Design the driven rotor of an oil-injected screw compressor, 1,500 a year. The male turns it by lobe contact: 5,220 rpm to 3,480. Oil and air reach 110 °C. We have no profile grinder.

Datum x=0 is the chamber's discharge wall; the inlet wall is at 92 mm.

- Bore 57.06 mm, axes 45 mm apart. Gaps: crests 0.05, mesh 0.04 (half from each rotor), discharge 0.04, inlet 0.20 mm.
- Male: four right-hand lobes, 300° wrap, 36 mm pitch circle. The common rack rises 11 mm and falls 1.5 mm from its pitch line; elliptical flanks, half widths 14 (leading) and 8.5 mm (trailing), centres 2 and 3 mm under the line.
- Discharge end: NU203 outer ring from x=−14 to −26; middle shim, 0.5 mm, between its inner ring and the first 7203 at −26; 1 mm spacer; second 7203 ends at −51; M17×1 lock nut, 5 mm.
- Inlet end: NU202 from 101 to 112 mm, then a circlip.

The speeds fix the lobe count: 4 × 5,220 / 3,480 = 6. For the helices to mesh, the twist is left-handed and 300° × 4/6 = 200°.

Rotor and shaft are one piece of C45. The shaft is turned, the flutes are milled with ball cutters on five axes, and the bearing seats are ground after that. Without a profile grinder the flanks stay as milled, so the profile lies 0.02 mm inside the theoretical one.

- **Body:** 56.96 mm across and 91.76 mm long, which leaves the asked gaps at crests and both walls. The flutes go down to a core of about 32 mm, thicker than any part of the shaft.
- **Discharge end:** a 22 mm neck ends in a shoulder at x = −13.5 mm. The roller bearing's inner ring thus sits 0.5 mm inward and makes room for the middle shim.
- **Seats:** 17.01 and 15.01 mm, a light press fit. A relief of 15.4 mm separates the M17 thread from its seat, and a 14.3 mm groove takes the circlip.

The model, in FreeCAD:

```python
"""Female rotor. Its axis is z, toward the inlet; the brief's x = 0, the discharge wall, is at z = -40."""

import math
import FreeCAD as App
import Part
from FreeCAD import Vector

Z = Vector(0, 0, 1)

M17 = (17, 1)
POINT, CENTRE_POINT = (math.tan(math.radians(angle)) / 2 for angle in (20, 60))  # heights of a 140 degree drill point and a 60 degree centre, in diameters

ROTOR_GAP, MALE_LOBES, FEMALE_LOBES = 45, 4, 6
LOBE_H, LOBE_FOOT, WRAP = 11, 1.5, 300  # over and under the male pitch circle; 0.153 l a turn
LEADING, TRAILING = (14, 2), (8.5, 3)  # ellipses of the generating rack: half width, centre under the pitch line
FLANK_PLAY = 0.02
DISCHARGE_PLAY, INLET_PLAY = 0.04, 0.2
MALE_PITCH_R = ROTOR_GAP * MALE_LOBES / (MALE_LOBES + FEMALE_LOBES)
HOUSING_XS = (-78, 52)
CHAMBER_X = -40
COVER_X = 72
TAIL_END = -98
NU203 = (17, 40, 12)
NU202 = (15, 35, 11)
SEAT_FIT = 0.01
TAIL_SEAT = HOUSING_XS[0] + 2 * NU203[2]
THRUST_SPACER = (17.1, 24, 1)  # DIN 988, between the inner rings of the two 7203
THRUST_XS = (HOUSING_XS[0], HOUSING_XS[0] - THRUST_SPACER[2] - NU203[2])
TAIL_NECK = 22
FEMALE_NECK = 20
SHIM, CIRCLIP = (17.1, 24, 0.5), (14.3, 19, 1)  # the middle grade; DIN 471 15
FEMALE_END = COVER_X + 2.5
TAIL_RELIEF = (15.4, THRUST_XS[1] - 0.5, THRUST_XS[1] + 1.5)


def centre_hole(d):
    """Its section from the axis to the rim, as (radius, depth)."""
    return [(0, d + d / 2 * POINT), (d / 4, d), (d / 4, d / 2 * CENTRE_POINT), (d / 2, 0)]


def turned(*corners):
    """A section of (radius, z) revolved about the z axis."""
    points = [Vector(r, 0, z) for r, z in corners]
    return Part.Face(Part.makePolygon(points + points[:1])).revolve(Vector(), Z, 360)


def rack_flank(half_width, sink):
    """One flank of the rack that generates both rotors, tip to root: an ellipse, then an arc. Points are (along, up, angle of the normal)."""
    tall = LOBE_H + sink
    turns = [math.pi / 2 - math.acos(sink / tall) * k / 14 for k in range(15)]
    crest = [(half_width * math.cos(t), tall * math.sin(t) - sink, math.atan2(half_width * math.sin(t), tall * math.cos(t))) for t in turns]
    along, _, pressure = crest[-1]
    radius = LOBE_FOOT / (1 - math.sin(pressure))
    normals = [pressure + (math.pi / 2 - pressure) * k / 6 for k in range(7)]
    return crest, [(along + radius * (math.cos(pressure) - math.cos(n)), radius * (1 - math.sin(n)) - LOBE_FOOT, n) for n in normals]


def rotor_body(lobes, side):
    """The rack's envelope, twisted; side is 1 for the right-handed male and -1 for the female."""
    pitch_r = MALE_PITCH_R * lobes / MALE_LOBES
    trailing = [[(-u, v, math.pi - n) for u, v, n in curve[::-1]] for curve in rack_flank(*TRAILING)[::-1]]
    curves = [*trailing, *rack_flank(*LEADING)]

    def touch(lobe, u, v, normal):
        rolled = u - v / math.tan(normal)
        point = Vector(pitch_r + side * v - FLANK_PLAY * math.sin(normal), u - rolled - side * FLANK_PLAY * math.cos(normal), 0)
        point = App.Rotation(Z, math.degrees(rolled / pitch_r) + 360 * lobe / lobes).multVec(point)
        return Vector(side * point.x, point.y, 0)

    edges = []
    for lobe in range(lobes):
        for curve in curves:
            spline = Part.BSplineCurve()
            spline.interpolate([touch(lobe, *point) for point in curve])
            edges.append(spline.toShape())
        start, end = touch(lobe, *curves[-1][-1]), touch(lobe + 1, *curves[0][0])
        middle = (start + end).normalize() * (pitch_r - side * LOBE_FOOT - FLANK_PLAY)
        edges.append(Part.Arc(start, middle, end).toShape())

    length = HOUSING_XS[1] - CHAMBER_X - DISCHARGE_PLAY - INLET_PLAY
    pitch = 360 * length / (WRAP * MALE_LOBES / lobes)
    sweep = Part.BRepOffsetAPI.MakePipeShell(Part.Wire([Part.makeLine(Vector(), Z * length)]))
    sweep.setAuxiliarySpine(Part.makeHelix(pitch, length, 1, 0, side < 0), True, 0)
    sweep.add(Part.Wire(edges))
    sweep.build()
    sweep.makeSolid()
    return sweep.shape().translated(Vector(0, 0, CHAMBER_X + DISCHARGE_PLAY))


def female_shaft():
    """The tail with its bearing seats and M17 x 1 thread, then the steps of the inlet end."""
    thread_r = M17[0] / 2
    relief_r = TAIL_RELIEF[0] / 2
    tail_r = (NU203[0] + SEAT_FIT) / 2
    inlet_r = (NU202[0] + SEAT_FIT) / 2
    groove_r, groove_end = CIRCLIP[0] / 2, COVER_X + CIRCLIP[2] + 0.1
    centre = centre_hole(5)
    return turned(
        *((r, TAIL_END + depth) for r, depth in centre),
        (thread_r - 0.7, TAIL_END),
        (thread_r, TAIL_END + 0.7),
        (thread_r, TAIL_RELIEF[1]),
        (relief_r, TAIL_RELIEF[1]),
        (relief_r, TAIL_RELIEF[2]),
        (tail_r, TAIL_RELIEF[2]),
        (tail_r, TAIL_SEAT + SHIM[2]),
        (TAIL_NECK / 2, TAIL_SEAT + SHIM[2]),
        (TAIL_NECK / 2, 0),
        (FEMALE_NECK / 2, 0),
        (FEMALE_NECK / 2, COVER_X - NU202[2]),
        (inlet_r, COVER_X - NU202[2]),
        (inlet_r, COVER_X),
        (groove_r, COVER_X),
        (groove_r, groove_end),
        (inlet_r, groove_end),
        (inlet_r, FEMALE_END - 0.3),
        (inlet_r - 0.3, FEMALE_END),
        *((r, FEMALE_END - depth) for r, depth in centre[::-1]),
    )


result = female_shaft().fuse(rotor_body(FEMALE_LOBES, -1))
Part.show(result)
```
